We need the cross shaft of a climbing toy: it carries a slip clutch inside the body and a crank on each end. Sizes are along the shaft from its middle, left positive.

- Bearings: plain ABS bores of 7.0 mm, from 10 to 12 mm on both sides; their inner faces also locate the shaft.
- Gear: free on the shaft from 5.9 to 8.6, bore 6.9. Its left face has three grooves across it, 60 degrees apart, 0.6 deep, flanks 40 degrees, 13.4 mm long.
- Spring: 7.2 mm inside, 15 mm long in place, pushing the gear left with 5 N from a size 4 DIN 6799 clip (0.7 thick, 9 across).
- Cranks: a child pushes them on by hand. Their sockets begin at 12.3 and end at a catch face at 18.7 in a 7.2 mm recess; each is 5.1 mm across flats and 6.0 mm the other way.

Torque is 50 mN m at most, with 4.5 N on a crank at 25.8. Speed is 50 rpm. 100,000 a year.

The shaft slides in ABS bores and under the gear, and its ends must spring, so it is acetal. It is moulded lying, parted through its axis, so that barbs, splits and ridge all draw.

The body is 6.8 mm in diameter. On the left a 13 mm flange, 8.6 to 9.8 mm out, carries a ridge that fits the gear's grooves. On the right a 4 mm groove takes the clip. Flange and clip each stand 0.2 mm off a bearing.

Each end has two flats, 5.0 mm apart, which turn the crank, and a 2 mm split that makes two prongs. Their barbs are 6.8 mm across and catch at 18.8 mm. To enter the 6.0 mm socket each prong bends 0.4 mm over 6.4 mm, about 3% strain.

At the clip groove, 4.5 N × 14.8 mm, the lever to the bearing, gives about 11 MPa. The prongs may see more as the crank tilts, which needs a test.

Pockets from both sides keep the walls even and hold grease.

CAD program (CadQuery, mm):

```python
"""Crankshaft. Along z from its middle, left positive; the flats face x, the way the cranks point from the shaft, and the splits run along it."""

import math
import cadquery as cq

DRAFT = 1  # degrees, on the pockets
FINE_DRAFT = 0.6  # degrees, on the flange, posts and splits
PLAY = 0.1  # a side, between mouldings
OUTPUT_Z = (5.9, 8.6)
BEARING_D, CORING_W, CORING_L, CORING_PITCH = 7, 2.6, 3, 4.2
SHAFT_D = BEARING_D - 2 * PLAY
POST_D, POST_HEAD, POST_FLATS, POST_SPLIT, POST_ROOT, POST_BARB, POST_TIP = 5.8, 6.8, 5, 2, 12.2, 18.8, 21.2
FLANGE_D, FLANGE_Z = 13, (OUTPUT_Z[1], OUTPUT_Z[1] + 1.2)
RIDGE_H = 0.6
RIDGE_LAND = 0.6
RIDGE_RAMP = 40
CLIP_GROOVE, CLIP_T = 4, 0.7  # DIN 6799
CLUTCH_SEAT = CLIP_T - FLANGE_Z[1]


def along_x(way, start=0):
    """A workplane at x = start, sketched as (z, y) and raised toward +x or -x."""
    return cq.Workplane(cq.Plane(origin=(start, 0, 0), xDir=(0, 0, 1), normal=(way, 0, 0)))


def pocket(z0, z1, width, radius, way, start, end, taper):
    """A round-cornered pocket on one side of the shaft, narrowing from x = way * start to way * end."""
    outline = cq.Sketch().rect(z1 - z0, width).vertices().fillet(radius)
    return (
        along_x(-way, way * start)
        .center((z0 + z1) / 2, 0)
        .placeSketch(outline)
        .extrude(start - end, taper=taper)
    )


def turned(*corners):
    """A solid of revolution about z, from its corners (radius, z)."""
    return cq.Workplane("XZ").polyline(corners).close().revolve(360, (0, 0, 0), (0, 1, 0))


def barbed_head(d, barb, tip):
    """The head of a split post: a short land, then a lead-in of about 24 degrees."""
    return turned((0, barb), (d / 2, barb), (d / 2, barb + 0.5), (d / 2 - 0.85, tip), (0, tip))


def post():
    """The post below its head, widening toward the root."""
    root = POST_ROOT - 0.2
    spread = (POST_BARB - root) * math.tan(math.radians(FINE_DRAFT))
    r, flat = POST_D / 2, POST_FLATS / 2
    flats = (
        cq.Workplane("XZ")
        .polyline([(-flat - spread, root), (flat + spread, root), (flat, POST_BARB), (-flat, POST_BARB)])
        .close()
        .extrude(5, both=True)
    )
    return turned((0, root), (r + spread, root), (r, POST_BARB), (0, POST_BARB)).intersect(flats)


def clutch_ridge(way):
    """Half of the ridge, rooted in the middle of the flange."""
    top, root = FLANGE_Z[0] - RIDGE_H, sum(FLANGE_Z) / 2
    foot = RIDGE_LAND / 2 + (root - top) / math.tan(math.radians(RIDGE_RAMP))
    return (
        along_x(way)
        .polyline([(root, -foot), (root, foot), (top, RIDGE_LAND / 2), (top, -RIDGE_LAND / 2)])
        .close()
        .extrude(FLANGE_D, taper=FINE_DRAFT)
    )


half, end, groove = SHAFT_D / 2, FLANGE_Z[1], CLIP_GROOVE / 2
corings = [(z - CORING_L / 2, z + CORING_L / 2) for z in (CORING_PITCH / 2, 3 * CORING_PITCH / 2)] + [(end + 0.8, POST_ROOT - 0.6)]

head = barbed_head(POST_HEAD, POST_BARB, POST_TIP).intersect(
    cq.Workplane("XY", origin=(0, 0, POST_BARB - 1)).rect(POST_FLATS, 10).extrude(POST_TIP - POST_BARB + 2)
)
shaft = turned((0, 0), (half, 0), (half, POST_ROOT - 0.1), (0, POST_ROOT)).union(post()).union(head)
for way in (1, -1):
    shaft = shaft.cut(pocket(POST_ROOT + 0.2, POST_TIP + 1, POST_SPLIT, 0.4, way, 3, 0, FINE_DRAFT))
    for z0, z1 in corings:  # they also hold grease
        shaft = shaft.cut(pocket(z0, z1, CORING_W, 0.3, way, half + 0.1, 0.7, DRAFT))
shaft = shaft.mirror("XY", union=True)

# The clutch's flange on the left, and the groove for its clip on the right
rim = cq.Workplane("XY").circle(FLANGE_D / 2).extrude(end + 1)
for way in (1, -1):
    flange = (
        along_x(way)
        .center(sum(FLANGE_Z) / 2, 0)
        .rect(FLANGE_Z[1] - FLANGE_Z[0], 2 * FLANGE_D)
        .extrude(FLANGE_D, taper=FINE_DRAFT)
        .union(clutch_ridge(way))
        .intersect(rim)
    )
    shaft = shaft.union(flange)
shaft = shaft.cut(
    turned((groove, -end), (half + 0.1, -end - 0.03), (half + 0.1, CLUTCH_SEAT + 0.08), (groove, CLUTCH_SEAT + 0.05))
)

result = shaft
```
